Please design the lowest cross plate of an inspection ROV. It ties the two side plates and carries everything low down. Datum: x aft, y from the centre line.

- Side plates: inner faces y ±220, M5 every 70 mm, x −230 to 260.
- Camera cheeks, M5: x −284 and −262, y ±62.5.
- Pod supports, M5: x −177.5 and 117.5, y ±50; x −140 and 80, y ±32.
- Lamp posts: two M4, 11 apart, about (−217.3, ±181.9), in line 15° off y, outboard end forward.
- Payload, M6: x −290 and −250, y ±20.
- Ballast, flat against the underside, M6: every 58 mm, x −204 to 260, y ±46.
- Trim weights, M6: x 233 and 259, y ±59.
- Vertical thrusters at (18, ±150) need a 100 mm waterway.

Room: x −310 to 300. Hoisting jerks it with 330 N. Fresh and salt water, 60 a year.

The plate must hold many threads, let water through and add little weight in the sea. HDPE does this without any finish. At 60 a year it is routed from 15 mm sheet, with the edge holes drilled in a jig.

Fifteen millimetres leaves 5 mm on each side of an M5 thread in the edge. Those threads run 23 mm deep, because plastic threads are weak. Sixteen of them share 330 N, about 21 N each.

Screws for the standing parts come from below. Their heads are sunk, 6 mm for M5 and 5 mm for M4, and ballast plates lie flat over those near the middle. Ballast, trim weights and payload get M6 threads through the full thickness.

Two 105 mm holes open the way to the vertical thrusters. Eight triangular cut-outs take away plate where nothing is fastened, and let water pass up and down. The front edge is an arc from x −250 at the sides to −300 in the middle, which reaches under the payload's screws. Face edges are rounded to 2 mm for the hands that carry it.

The part in build123d (millimetres):

```python
"""Base."""

import math
from collections import namedtuple
from build123d import *

PITCH = {2: 0.4, 3: 0.5, 4: 0.7, 5: 0.8, 6: 1, 10: 1.5}  # metric coarse
CLEAR = {2: 2.4, 3: 3.4, 4: 4.5, 5: 5.5, 6: 6.6, 10: 11}  # clearance holes
CBORE_D, CBORE_DEPTH = 9.5, 6  # sinks an M5 cap screw
Tap = namedtuple("Tap", "at along d depth pitch through", defaults=(None, False))  # depth of full thread
UP, DOWN = (0, 0, 1), (0, 0, -1)
SIDES = (-1, 1)  # port, starboard


def polar(r, angle, z=0):
    return (r * math.cos(math.radians(angle)), r * math.sin(math.radians(angle)), z)


T = 15  # HDPE plate
INSIDE = 220  # centre to the inner face of a side plate
BASE_Z, DECK_Z = 12.5, 262.5  # undersides
BASE_TOP = BASE_Z + T
TAIL_X = 290
PLATE_EDGE = 2
SCREW_PITCH = 70
BASE_SCREWS_X = [-230 + SCREW_PITCH * k for k in range(8)]
BASE_BOW_X, BASE_SHOULDER_X = -300, -250  # the front edge is an arc
BASE_MIDDLE_X = 20  # the cut-outs mirror about it
BASE_TRIANGLES = [[(120, 194, 8), (213, 194, 8), (213, 88, 8)], [(110, 141, 8), (186, 62, 8), (22, 62, 8)]]
BASE_HOLE_D = 105  # under each vertical thruster
TOOL_X, TOOL_PITCH = -270, 40  # four M6 between the cheeks take a gripper or probe, which reaches out under the camera
CHEEK_Y = 55  # inner face
CHEEK_FEET_X = (-284, -262)
POD_X = -185
SADDLES_X = (POD_X + T / 2, 117.5)
SADDLE_FEET_Y = 50
RUNNER_Y = 32
RUNNER_SCREW = 110
RUNNER_X = sum(SADDLES_X) / 2
THRUST_ANGLE, THRUST_Z = 30, 165
FRONT_THRUSTER, REAR_THRUSTER = (-257, 103), (135, 208)  # x, y of the motor cap
LIFT_X, LIFT_Y, LIFT_Z = 18, 150, 203
CLAMP_AT = 20  # cap face to the middle of the clamp
BODY_D = 52
Clamp = namedtuple("Clamp", "bore ring reach post slit ear ear_top pinch foot", defaults=(0,))
GRIP = 0.08  # a clamp's bore is so much under what it holds
THRUSTER_CLAMP = Clamp(BODY_D - GRIP, 76, DECK_Z - THRUST_Z, 22, 4, 12, 56, 45, 42)
FOOT_SCREWS = (-14, 0, 14)
POST_SCREWS = (-5.5, 5.5)
KNEE_SCREWS = (20, 42)
LAMP_X, LAMP_Y, LAMP_Z, LAMP_ANGLE = -284, 164, 81, 15  # middle of the rim, toe-in
LAMP_NECK_D, LAMP_CLAMP_AT = 40, 69
LAMP_CLAMP = Clamp(LAMP_NECK_D - GRIP, 60, LAMP_Z - BASE_TOP, 22, 4, 10, 46, 36)
BALLAST_STATIONS = [-204 + 58 * k for k in range(9)]
BALLAST_SCREW_Y = 46
TRIM_X = 246
TRIM_Y = 59
TRIM_SCREW = 13


def facing(at, z_dir, x_dir=None):
    return Location(Plane(origin=at, x_dir=x_dir, z_dir=z_dir))


FLIP = Rot(0, 180, 0)
THRUSTERS = ([facing((FRONT_THRUSTER[0], s * FRONT_THRUSTER[1], THRUST_Z), polar(1, s * THRUST_ANGLE), UP) for s in SIDES]
             + [facing((REAR_THRUSTER[0], s * REAR_THRUSTER[1], THRUST_Z), polar(1, -s * THRUST_ANGLE), UP) for s in SIDES]
             + [facing((LIFT_X, s * LIFT_Y, LIFT_Z), UP, (0, -s, 0)) for s in SIDES])
LAMPS = [facing((LAMP_X, s * LAMP_Y, LAMP_Z), polar(1, s * LAMP_ANGLE), DOWN) for s in SIDES]


def clamp_place(unit, at, turned_over):
    """The clamp's post points along the unit's x; turning it over puts its ear on the other side."""
    return unit * Pos(0, 0, at) * Rot(0, 0, -90) * (FLIP if turned_over else Location()) * Pos(0, 0, -T / 2)


THRUSTER_CLAMPS = [clamp_place(t, CLAMP_AT, k % 2 == 0) for k, t in enumerate(THRUSTERS[:4])]
KNEES = [t * facing((0, -T / 2, CLAMP_AT + T / 2), (0, 1, 0), UP) for t in THRUSTERS[:4]]
LAMP_CLAMPS = [clamp_place(lamp, LAMP_CLAMP_AT, k == 0) for k, lamp in enumerate(LAMPS)]


def spot(place, *point):
    return tuple((place * Pos(*point)).position)


FOOT_TAPS = [Tap((x, THRUSTER_CLAMP.reach, T / 2), (0, -1, 0), 5, 13) for x in FOOT_SCREWS]
KNEE_TAPS = [Tap((x, THRUSTER_CLAMP.reach, T / 2), (0, -1, 0), 5, 13) for x in KNEE_SCREWS]
POST_TAPS = [Tap((x, LAMP_CLAMP.reach, T / 2), (0, -1, 0), 4, 12) for x in POST_SCREWS]
CHEEK_FEET = [(x, side * (CHEEK_Y + T / 2)) for side in SIDES for x in CHEEK_FEET_X]
SADDLE_FEET = [(x, side * SADDLE_FEET_Y) for x in SADDLES_X for side in SIDES]
THRUSTER_FEET, KNEE_FEET, LAMP_FEET = ([spot(p, *tap.at)[:2] for p in places for tap in taps] for places, taps in ((THRUSTER_CLAMPS, FOOT_TAPS), (KNEES, KNEE_TAPS), (LAMP_CLAMPS, POST_TAPS)))
RUNNER_FEET = [(RUNNER_X + end * RUNNER_SCREW, side * RUNNER_Y) for side in SIDES for end in SIDES]
TOOL_FEET = [(TOOL_X + end * TOOL_PITCH / 2, side * TOOL_PITCH / 2) for side in SIDES for end in SIDES]
BALLAST_FEET = [(x, side * BALLAST_SCREW_Y) for x in BALLAST_STATIONS for side in SIDES]
TRIM_FEET = [(TRIM_X + end * TRIM_SCREW, side * TRIM_Y) for side in SIDES for end in SIDES]
M4_CBORE = (7.5, 5)
Holes = namedtuple("Holes", "at d cbore", defaults=(None,))
M5_SUNK = (CLEAR[5], (CBORE_D, CBORE_DEPTH))
BASE_HOLES = [Holes(CHEEK_FEET + SADDLE_FEET + RUNNER_FEET, *M5_SUNK), Holes(LAMP_FEET, CLEAR[4], M4_CBORE)]
BASE_TAPS = [Tap((x, s * INSIDE, T / 2), (0, -s, 0), 5, 23) for s in SIDES for x in BASE_SCREWS_X] + [Tap((*p, 0), UP, 6, T, None, True) for p in BALLAST_FEET + TRIM_FEET + TOOL_FEET]


def rounded(corners):
    """A polygon through (x, y, radius)."""
    with BuildSketch() as sketch:
        with BuildLine():
            Polyline(*[c[:2] for c in corners], close=True)
        make_face()
        for x, y, r in corners:
            if r:
                fillet(sketch.vertices().sort_by_distance((x, y, 0))[0], r)
    face = sketch.face()
    return face if face.normal_at().Z > 0 else -face


def tap_drill(tap):
    """Diameter and depth of the drilled hole under a thread."""
    pitch = tap.pitch or PITCH[tap.d]
    return round((tap.d - pitch) * 20) / 20, tap.depth + 2 * pitch


def tapped(taps):
    """Threads at their major diameter; a blind one ends in its tap drill's point."""
    tools = []
    for tap in taps:
        d, depth = tap_drill(tap)
        shape = [(tap.d, -0.3), (tap.d, tap.depth + 1)] if tap.through else [(tap.d, -0.3), (tap.d, tap.depth), (d, tap.depth), (d, depth), (0, depth + 0.3 * d)]
        tools.append(facing(tap.at, tap.along) * bit(shape))
    add(tools, mode=Mode.SUBTRACT)


def bit(points):
    """The room that a drill leaves."""
    rim = [(0, 0, points[0][1])] + [(d / 2, 0, z) for d, z in points] + ([(0, 0, points[-1][1])] if points[-1][0] else [])
    return Solid.revolve(Face(Wire.make_polygon(rim)), 360, Axis.Z)


def face_holes(groups, from_below=False, thickness=T):
    for group in groups:
        plane = Plane.XY.rotated((180, 0, 0)) if from_below else Plane.XY.offset(thickness)
        with Locations(*[Pos(x, y) * Location(plane) for x, y in group.at]):
            if group.cbore:
                CounterBoreHole(group.d / 2, group.cbore[0] / 2, group.cbore[1], thickness)
            else:
                Hole(group.d / 2, thickness)


def rim_edges(builder):
    """The edges of a plate's two faces."""
    levels = builder.faces().filter_by(Plane.XY).sort_by(Axis.Z)
    return levels[0].edges() + levels[-1].edges()


def base_sketch():
    with BuildSketch() as sketch:
        with BuildLine():
            Polyline((BASE_SHOULDER_X, -INSIDE), (TAIL_X, -INSIDE), (TAIL_X, INSIDE), (BASE_SHOULDER_X, INSIDE))
            ThreePointArc((BASE_SHOULDER_X, INSIDE), (BASE_BOW_X, 0), (BASE_SHOULDER_X, -INSIDE))
        make_face()
        fillet(sketch.vertices(), 4)
        with Locations(*[(LIFT_X, side * LIFT_Y) for side in SIDES]):
            Circle(BASE_HOLE_D / 2, mode=Mode.SUBTRACT)
        add([rounded([(BASE_MIDDLE_X + end * x, side * y, r) for x, y, r in corners]) for corners in BASE_TRIANGLES for end in SIDES for side in SIDES], mode=Mode.SUBTRACT)
    return sketch.sketch


with BuildPart() as plate:
    extrude(base_sketch(), T)
    fillet(rim_edges(plate), PLATE_EDGE)
    face_holes(BASE_HOLES, from_below=True)
    tapped(BASE_TAPS)

result = plate.part
```
